- Pivot pin between a robot's push rod and a forked link; one at each end of the rod.
- Datum: the middle of the rod's eye, along the pin's axis.
- Fork: prongs from 31 to 55 mm on each side, both bored 58 mm; outer faces about 117 mm across.
- Eye: 28 mm to each side. Two 50 x 72 x 15 tapered bearings, outer backs at 20 mm each side, and seals for a 58 mm track from 20 to 28. A spacer 10 mm long stands between the inner rings and sets their preload.
- A sleeve fills the far prong. It has a 50 mm bore with its floor at 45 mm, and is drawn toward the pin by an M12 screw to clamp the bearings.
- At the crank, counterweights stand 64 mm to each side of the datum.
- Load: up to 82 kN across the pin, reversing.
- The pin must not turn in the fork. It has to come out for service.
- 240 a year.

Each prong carries 41 kN, about 30.5 mm outside the nearer bearing's middle. That bends the pin with 1250 N m, or 102 MPa in a 50 mm section. 42CrMo4 takes that reversing load with room to spare.

The corner at the 58 mm shoulder is the weak spot. It lies 23 mm inside the prong's middle and still bears 943 N m, or 77 MPa. Left sharp, it would start a crack, so it has a 0.7 mm fillet, which stays inside the bearing's 1 mm chamfer. The stress there still peaks at about 2.5 x 77 = 190 MPa; quenched and tempered 42CrMo4 bears some 400 MPa of reversing bending.

One step does three jobs. From 20 mm outward the pin is 58 mm thick: its shoulder backs the first bearing, its surface is the seal's track, and it fits the near prong. Both diameters are ground.

The 50 mm part ends at 44 mm, 1 short of the sleeve's floor, so the M12 screw in its end clamps the bearings and not the pin.

A flange of 102 mm, 7 thick, lies on the near prong. Three countersunk M6 screws stop it turning, and their flush heads leave 2 mm to the counterweight. With the sleeve off, the pin draws out toward the flange; at the crank, the counterweights have to come off first.

The part in FreeCAD (millimetres):

```python
"""Push rod pin."""

import math

import FreeCAD as App
import Part
from FreeCAD import Vector


def sin(degrees):
    return math.sin(math.radians(degrees))


def cos(degrees):
    return math.cos(math.radians(degrees))


def polar(radius, degrees, centre=(0, 0)):
    return centre[0] + radius * cos(degrees), centre[1] + radius * sin(degrees)


def circle_of(radius, count, start=0.0, centre=(0, 0)):
    return [polar(radius, start + 360 * k / count, centre) for k in range(count)]


SLIP = 0.03  # off a shaft that is pushed in by hand
PITCH = {3: 0.5, 4: 0.7, 5: 0.8, 6: 1, 8: 1.25, 10: 1.5, 12: 1.75, 16: 2, 20: 2.5, 24: 3}
CLEARANCE = {3: 3.4, 4: 4.5, 5: 5.5, 6: 6.6, 8: 9, 10: 11, 12: 13.5, 16: 17.5, 20: 22}
UP = Vector(0, 0, 1)
DOWN = Vector(0, 0, -1)

EYE_BEARING_BORE = 50  # 32910
EYE_SEAL_BORE, EYE_SEAL_WIDTH = 58, 8
CLEVIS_Y = 55
EYE_Y = 28
PUSH_CAP_D = 102
PUSH_CAP = 7
PUSH_CAP_SCREWS = circle_of(41, 3, 90)


def round_edges(shape, places):
    """The circular edges about the Z axis at the given (diameter, z)."""
    return [
        e
        for e in shape.Edges
        if isinstance(e.Curve, Part.Circle)
        and any(abs(2 * e.Curve.Radius - d) < 1e-4 and abs(e.Curve.Center.z - z) < 1e-4 for d, z in places)
    ]


def end_thread(z, screw, depth):
    """A tapped hole upward from z, with the drill's run-out and point."""
    core = round(screw - PITCH[screw] + 0.01, 1) / 2
    drilled = depth + 3 * PITCH[screw]
    return [
        Part.makeCylinder(screw / 2, depth + 1, Vector(0, 0, z - 1), UP),
        Part.makeCylinder(core, drilled, Vector(0, 0, z), UP),
        Part.makeCone(core, 0, 0.6 * core, Vector(0, 0, z + drilled), UP),
    ]


def sunk(pattern, z, screw, depth):
    """Holes for ISO 10642 countersunk screws."""
    r, sink = CLEARANCE[screw] / 2, 2.24 * screw / 2
    tools = []
    for x, y in pattern:
        tools.append(Part.makeCylinder(r, depth + 2, Vector(x, y, z + 1), DOWN))
        tools.append(Part.makeCone(sink, r, sink - r, Vector(x, y, z), DOWN))
    return tools


EYE_CONE = EYE_Y - EYE_SEAL_WIDTH
PUSH_PIN_END = CLEVIS_Y - 11
bearing_d = EYE_BEARING_BORE - SLIP
seal_d = EYE_SEAL_BORE - SLIP
end = CLEVIS_Y + PUSH_CAP
chamfer = 0.5
root = 0.7  # the fillet stays inside the bearing's chamfer

piece = Part.makeCylinder(bearing_d / 2, PUSH_PIN_END + EYE_CONE, Vector(0, 0, -PUSH_PIN_END))
piece = piece.multiFuse([
    Part.makeCylinder(seal_d / 2, CLEVIS_Y - EYE_CONE, Vector(0, 0, EYE_CONE)),
    Part.makeCylinder(PUSH_CAP_D / 2, PUSH_CAP, Vector(0, 0, CLEVIS_Y)),
]).removeSplitter()

piece = piece.makeFillet(root, round_edges(piece, [(bearing_d, EYE_CONE)]))
piece = piece.makeChamfer(chamfer, round_edges(piece, [
    (bearing_d, -PUSH_PIN_END),
    (seal_d, EYE_CONE),
    (PUSH_CAP_D, CLEVIS_Y),
    (PUSH_CAP_D, end),
]))

holes = end_thread(-PUSH_PIN_END, 12, 24) + sunk(PUSH_CAP_SCREWS, end, 6, PUSH_CAP)

result = piece.cut(holes)
Part.show(result)
```
